Each CAT40 tool holder on a storage cart stands in one of these, cutter up, and is lifted straight out by hand.

- Holder, from its gauge line: 7:24 taper, 44.45 mm across there and 68.4 mm long below; flange 63.55 mm across, its back 3.2 mm above. The pull stud ends 94 mm below, with a 19 mm head on a 14 mm neck.
- Shelf: 2.66 mm steel, hole cut to 52.1 mm, then coated. The gauge line lies level with its top. The next hole is 107 mm away.
- The ground taper must neither bear nor wedge, and the stud must not hook on the way out.
- It fits without tools and stays put when an oily holder is pulled.
- It must also be fixable from above, with No. 8 flat-head screws, on shelves of any thickness.
- Coolant must drain. Average holder: 2.5 kg.
- 52,800 a year.

The flange has to be the stop, so a 3.2 mm ring, 76 mm across, sits on the shelf and takes the flange's back. Below it a conical sleeve steers the shank. Its bore is 45.7 mm at the gauge line, 1.2 mm over the taper, so nothing wedges. The outlet flares by 2.6 mm, just more than the 2.5 mm step behind the stud's head, so a tilted holder is guided back in.

PA6 is kind to ground steel, stands coolant and bends well, and the volume pays for a mould. Three legs flare up from the sleeve. Each bends in about 0.8 mm to pass the hole, then catches under the sheet. A nose above the barb presses on the hole's wall and stops rattle.

Windows in the ring over the barbs let a straight-pull mould form them. Two countersunk holes, 64 mm apart, keep screw heads flush with the flange's seat.

The part in CadQuery (millimetres):

```python
"""Insert."""

from math import radians, tan
import cadquery as cq

T = 2.66  # 12 gauge
SOCKET_HOLE = 52.1  # with room for the coat and for the nylon to swell
TAPER = 7 / 24
V_BACK = 3.2
RING_D, RING_EDGE_R, MOUTH_CHAMFER = 76, 1.2, 0.8
SLEEVE_D, INSERT_H, OUTLET_D = 51.4, 50.8, 31.8
OUTLET_Z = V_BACK - INSERT_H
BORE_D = OUTLET_D - TAPER * OUTLET_Z  # at the gauge line; the ground taper stays free, so it can't wedge
LAND = 3  # the sleeve is straight where it passes through the plate
FLARE, FLARE_H, RIM_H = 2.6, 5, 10  # the outlet flares in a thickened rim, so that a pull stud can't hook under it
THROAT_Z = OUTLET_Z + FLARE_H
SCREW_SPAN, SCREW_HOLE, SCREW_SINK = 64, 4.5, 8.4  # for self-drilling flat-head No. 8 screws, in shelves too thick for the snap
FINGERS, FINGER_START, WINDOW_R, DRAFT = 3, 30, 30, 3
FINGER_W, FINGER_L, FINGER_T, SLIT = 8, 26, 2.6, 1.5
ROOT_R = (SLEEVE_D - TAPER * FINGER_L) / 2 + 0.4  # a finger's foot on the sleeve
TIP_R, TIP_Z = SOCKET_HOLE / 2 + 0.8, -T - 0.4  # its ledge under the plate
NOSE_R, NOSE_Z, NOSE_T = SOCKET_HOLE / 2 + 0.2, -0.5, 1.5  # its nose presses on the hole's wall and centres the insert


def turned(*profile):
    """A solid of revolution about z, from (radius, height) corners."""
    return cq.Workplane("XZ").polyline(profile).close().revolve(360, (0, 0, 0), (0, 1, 0))


def on_taper(d, z):
    """(radius, height) on the 7:24 cone that is d across at the gauge line."""
    return (d + TAPER * z) / 2, z


def snap_window():
    """The opening through ring and sleeve in which a snap finger stands."""
    depth = FINGER_L + V_BACK
    foot = FINGER_W / 2 + SLIT
    top = foot + depth * tan(radians(DRAFT))
    return (
        cq.Workplane("YZ")
        .polyline([(-foot, -FINGER_L), (foot, -FINGER_L), (top, V_BACK), (-top, V_BACK)])
        .close()
        .extrude(WINDOW_R)
    )


def sleeve():
    """An insert's sleeve with its flared outlet, still without the bore."""
    throat, rim, draft = on_taper(BORE_D, THROAT_Z), on_taper(SLEEVE_D, OUTLET_Z + RIM_H), tan(radians(1))
    return turned((0, THROAT_Z), throat, (throat[0] + FLARE, OUTLET_Z), (rim[0] - RIM_H * draft, OUTLET_Z), rim,
                  (SLEEVE_D / 2 - LAND * draft, -LAND), (SLEEVE_D / 2, 0), (0, 0))


foot = FINGER_W / 2
tip = foot - FINGER_L * tan(radians(DRAFT))
strip = (
    cq.Workplane("YZ")
    .workplane(offset=FINGER_W)
    .polyline([(-foot, -FINGER_L), (foot, -FINGER_L), (tip, 0), (-tip, 0)])
    .close()
    .extrude(WINDOW_R)
)
finger = strip.intersect(  # it flares up from the sleeve and catches under the plate
    turned((ROOT_R - FINGER_T, -FINGER_L), (ROOT_R, -FINGER_L), (TIP_R, TIP_Z), (NOSE_R, TIP_Z), (NOSE_R, NOSE_Z),
           (NOSE_R - NOSE_T, NOSE_Z), (TIP_R - FINGER_T, TIP_Z))
)

bore = turned((0, THROAT_Z), on_taper(BORE_D, THROAT_Z), on_taper(BORE_D, V_BACK), (0, V_BACK))
body = (
    cq.Workplane("XY")
    .circle(RING_D / 2)
    .extrude(V_BACK, taper=1)
    .edges(">Z")
    .fillet(RING_EDGE_R)
    .union(sleeve())
    .cut(bore)  # takes a CAT40 or BT40 shank, 7:24
    .faces(">Z")
    .edges(cq.selectors.RadiusNthSelector(0))
    .chamfer(MOUTH_CHAMFER)
)
body = (  # sunk, to leave the flange's seat flat
    body.faces(">Z")
    .workplane(origin=(0, 0, V_BACK))
    .rarray(SCREW_SPAN, 1, 2, 1)
    .cskHole(SCREW_HOLE, SCREW_SINK, 82)
)
window = snap_window()
for i in range(FINGERS):
    angle = FINGER_START + i * 360 / FINGERS
    body = body.cut(window.rotate((0, 0, 0), (0, 0, 1), angle))
    body = body.union(finger.rotate((0, 0, 0), (0, 0, 1), angle))

result = body
```
